A walking toy has a gap in each flank between its lower and upper beam. A swinging arm passes outside and could lean in and hook under the upper beam. Close the gap beside the motor.

Datum: the lower beam's top for heights, the toy's middle plane for widths. The lower beam offers two studs, 4.85 x 1.7 mm, 8 mm apart, 12 mm out. The upper beam's underside is 22.4 mm up, with sockets for the same studs. Both beams' outer faces are 15.9 mm out, and the arm sweeps past at 16.1. The motor case reaches 7.9 mm out up to a height of 3.2, 11.9 at 12.2, 11.2 at 16.2 and 7.9 at 22.4. Along the beam a brick stands ahead of the gap; cover the 16 mm behind it, where the arm's tip dips. A finger may push inward with 10 N. Make 200,000 a year.

The outer face has to be smooth and flush with the beams, and the motor's belly needs room behind it. That gives a shallow box, open toward the motor, moulded in ABS like any brick that grips studs.

It is 15.8 mm long and 22.4 mm high, with a stud socket below and two studs on top, so it also ties the beams together. The face is 1.5 mm thick. Its upright edges are chamfered 0.3 mm, so that the arm rides over the seams.

The side cheeks are only 3.4 mm deep and end 12.5 mm from the middle plane, 0.6 clear of the case. The top ledge is 6.7 mm deep, enough to carry whole studs, and clears the case's sloping shoulder by about 0.6. Only the foot has the full 7.8 mm depth.

With 10 N in the middle of the 12.8 mm wide face, 32 N mm over 18 x 1.5² / 6 gives about 5 MPa.

The part in CadQuery (millimetres):

```python
"""Panel. 1 x 2 wall panel, hollow toward the motor. Its face at +y lies flush with the beams, so that the swinging arm can't hook under the upper one. z = 0 is the lower beam's top; y = 0 is the line of studs, 12 mm out from the toy's middle plane"""

from math import radians, tan
import cadquery as cq

PITCH = 8
PLATE = 3.2
GAP = 0.2
WIDTH = PITCH - GAP
WALL = 1.5
ROOF = 1.2
STUD_D = 4.85
STUD_H = 1.7
LEAD = 0.3
POST_D = 3.2
DRAFT = 0.55  # walls stand straight where they grip a stud and lean above it
PANEL_H, PANEL_LEDGE, PANEL_CHEEK = 7 * PLATE, 6.7, 3.4


def span(studs):
    return studs * PITCH - GAP


def lean(height):
    return height * tan(radians(DRAFT))


def studs(nx, ny, z):
    return (
        cq.Workplane("XY", origin=(0, 0, z))
        .rarray(PITCH, PITCH, nx, ny)
        .circle(STUD_D / 2)
        .extrude(STUD_H)
        .faces(">Z")
        .edges()
        .chamfer(LEAD)
    )


def room(depth):
    """The hollow under a brick"""
    return (
        cq.Workplane("XY")
        .rect(span(2) - 2 * WALL, span(1) - 2 * WALL)
        .circle(POST_D / 2)
        .extrude(depth)
    )


side, hollow = WIDTH / 2, PANEL_H - ROOF - PLATE
foot = span(2) / 2
top = foot - lean(PANEL_H)

piece = (
    cq.Workplane("XZ")
    .polyline([(-foot, 0), (foot, 0), (top, PANEL_H), (-top, PANEL_H)])
    .close()
    .extrude(side, both=True)
    .faces(">Y")
    .edges("<X or >X")
    .chamfer(LEAD)
)

back = cq.Workplane("ZX", origin=(0, -side, PLATE + hollow / 2))
piece = piece.cut(
    back.rect(hollow, span(2) - 2 * WALL).extrude(WIDTH - WALL, taper=DRAFT)
)
piece = piece.cut(
    back.rect(hollow, 2 * span(2)).extrude(WIDTH - PANEL_CHEEK, taper=DRAFT)
)

ledge = cq.Workplane("XY", origin=(-PITCH, -side, PLATE + 1)).box(
    2 * PITCH, WIDTH - PANEL_LEDGE, PANEL_H - PLATE - 1, centered=False
)
piece = piece.cut(ledge).cut(room(PLATE - ROOF)).union(studs(2, 1, PANEL_H))

result = piece
```
